Two 19.92 mm half axles of a snow blower meet end to end at the machine's centre, and something must hold them in line between the hubs of their drive gears, whose inner faces are 197.6 mm apart. Each axle runs in a frame bearing 137 mm from the centre and carries its wheel at 262 mm, with up to 867 N when the user presses the handles down. The axles turn together, except when one wheel is freed to steer; then they must slip. A friction wheel passes 26 mm from their centre line. The space is greased and mostly closed; 10,000 a year.

Each wheel bends its axle upwards with 867 N × 0.125 m = 108 N m, and at the centre the two halves have only this piece to hold them straight. A plain sleeve over both ends does that.

It is mild steel tube, 26 mm outside and 20.2 mm inside. The section modulus is about 1,100 mm³, so the stress is 108,000/1,100 ≈ 98 MPa, less than half of what S235 bears. The friction wheel still clears it by 13 mm.

The bore is 0.28 mm wider than the axles. That is enough for grease and for slipping while one wheel runs free, which is the only time they rub. At 197 mm, the tube fills the room between the gear hubs with 0.3 mm to spare at each end, so the hubs keep it in place and it needs no pin. Stock tube of 26 × 3 mm has a 20 mm bore, which can come out too tight for the axles, so it is reamed to 20.2 mm. Sawing to length, reaming and zinc plating are all the work.

The part in FreeCAD (millimetres):

```python
"""Axle tube. It lies along z with one end at the origin; the machine's centre is at half its length."""

import FreeCAD as App
import Part
from FreeCAD import Vector

GEAR_L = 27
GEAR_X = 125.8


def make_tube(d, bore, length):
    """A plain tube: outside diameter, bore and length."""
    return Part.makeCylinder(d / 2, length).cut(Part.makeCylinder(bore / 2, length))


AXLE_TUBE = 26, 20.2, 2 * (GEAR_X - GEAR_L - 0.3)  # greased; it holds the half axles in line, and slips only while one wheel runs free

result = make_tube(*AXLE_TUBE)
Part.show(result)
```
